I need the front end of a core drill on a rover's arm. It carries the spinning crown, so that the little gear motor behind only supplies torque.

Zero is the tool body's front face, 28 mm across, and forward is positive. A 17.96 mm spigot stands 1 mm proud of it. There are three M2 threads on a 22 mm circle, 5 mm deep. Motor screw heads reach 2.3 mm.

The crown's shank is 5.98 mm, from 2.5 to 10.2, where a shoulder 6.8 mm across begins. A snap ring, 6.8 mm outside, sits on it from 3.3 to 4.1. Use two sealed 6 x 10 x 3 bearings between ring and shoulder. The crown's tip is at 23.5 and turns at 250 rpm.

The arm feeds with 5 N. A stalled wrist can push 30 N sideways at the tip: its roll joint gives 0.9 N m, and the crown stands 30 mm off that joint's axis. The sample box's roof passes at 10.8, so nothing may stand further forward. Rock dust everywhere; two a year.

Side load sets the bearings' work. Their centres lie only 3 mm apart, and 30 N acts 17.8 mm ahead of the rear one, so the front one takes 30 x 17.8/3 = 178 N. Makers rate this size at about 220 N at rest, so it holds, but with little to spare. Both must therefore sit in one bore, cut in one setting. I turn the nose from 7075.

The bore is 9.99 mm, a light press, and runs from 4.2 to the front face at 10.2. Behind it a 1 mm lip with an 8.8 mm opening takes the feed from the outer rings and lets the snap ring through. The front face is level with the crown's shoulder and leaves 0.6 mm to the box's roof.

At the back an 18 mm recess fits over the body's spigot and centres the nose. It is 3.2 mm deep, so the motor's screw heads clear the lip by 0.9.

Three screws hold it. Their heads sink 4 mm deep into counterbores, out of the way of the rock, and a 10 mm screw still has 3.8 mm of thread in the body. The outer edge has a 2 mm chamfer.

CAD program (FreeCAD, mm):

```python
"""Cutter nose. Its two sealed bearings take the crown's feed and side load, so that the motor's shaft carries torque only.
z runs forward; the brief's zero, the tool body's front face, lies at z = 52.5."""

import math
import FreeCAD as App
import Part
from FreeCAD import Vector

CLEAR = {1.6: 1.8, 2: 2.4, 2.5: 2.9, 3: 3.4, 4: 4.5}  # clearance holes, ISO 273
GRIP = 0.01
LEAD = 0.4  # lead-in chamfers
EDGE = 0.2  # broken edges of thin walls
CUTTER_D = 28
NOSE_END = 62.7
NOSE_CHAMFER = 2
CUTTER_SEAT_D = 18
NOSE_Z = 52.5
NOSE_PCD = 22
NOSE_HEADS = 4
NOSE_HEADS_D = 4.2
CUTTER_BEARING = (6, 10, 3)
CUTTER_SHOULDER_D = 8.8
CUTTER_BEARINGS_Z = [NOSE_END - k * CUTTER_BEARING[2] for k in (2, 1)]


def polar(r, angle):
    return r * math.cos(math.radians(angle)), r * math.sin(math.radians(angle))


def circle_of(pcd, n, start=0):
    return [polar(pcd / 2, start + k * 360 / n) for k in range(n)]


def on_top(points, z):
    """Places on a face that looks up."""
    return [Vector(x, y, z) for x, y in points]


def half_section(*corners):
    """A turned piece's section from (diameter, z) corners; a third number chamfers that corner."""
    points, spots = [], [Vector(c[0] / 2, 0, c[1]) for c in corners]
    for k, (corner, spot) in enumerate(zip(corners, spots)):
        if len(corner) > 2:
            for other in (spots[k - 1], spots[(k + 1) % len(spots)]):
                points.append(spot + (other - spot).normalize() * corner[2])
        else:
            points.append(spot)
    return Part.Face(Part.makePolygon(points + [points[0]]))


def drill(shape, places, d, depth):
    return shape.cut([Part.makeCylinder(d / 2, depth, place - Vector(0, 0, depth)) for place in places])


NOSE_SCREWS = circle_of(NOSE_PCD, 3)

seat, shoulder = CUTTER_BEARING[1] - GRIP, CUTTER_BEARINGS_Z[0]
section = half_section((CUTTER_SEAT_D, NOSE_Z, LEAD), (CUTTER_D, NOSE_Z, EDGE), (CUTTER_D, NOSE_END, NOSE_CHAMFER), (seat, NOSE_END, LEAD), (seat, shoulder), (CUTTER_SHOULDER_D, shoulder),
                       (CUTTER_SHOULDER_D, shoulder - 1), (CUTTER_SEAT_D, shoulder - 1))
nose = section.revolve(Vector(0, 0, 0), Vector(0, 0, 1), 360)
nose = drill(nose, on_top(NOSE_SCREWS, NOSE_END), CLEAR[2], NOSE_END - NOSE_Z)
nose = drill(nose, on_top(NOSE_SCREWS, NOSE_END), NOSE_HEADS_D, NOSE_HEADS)

result = nose
Part.show(result)
```
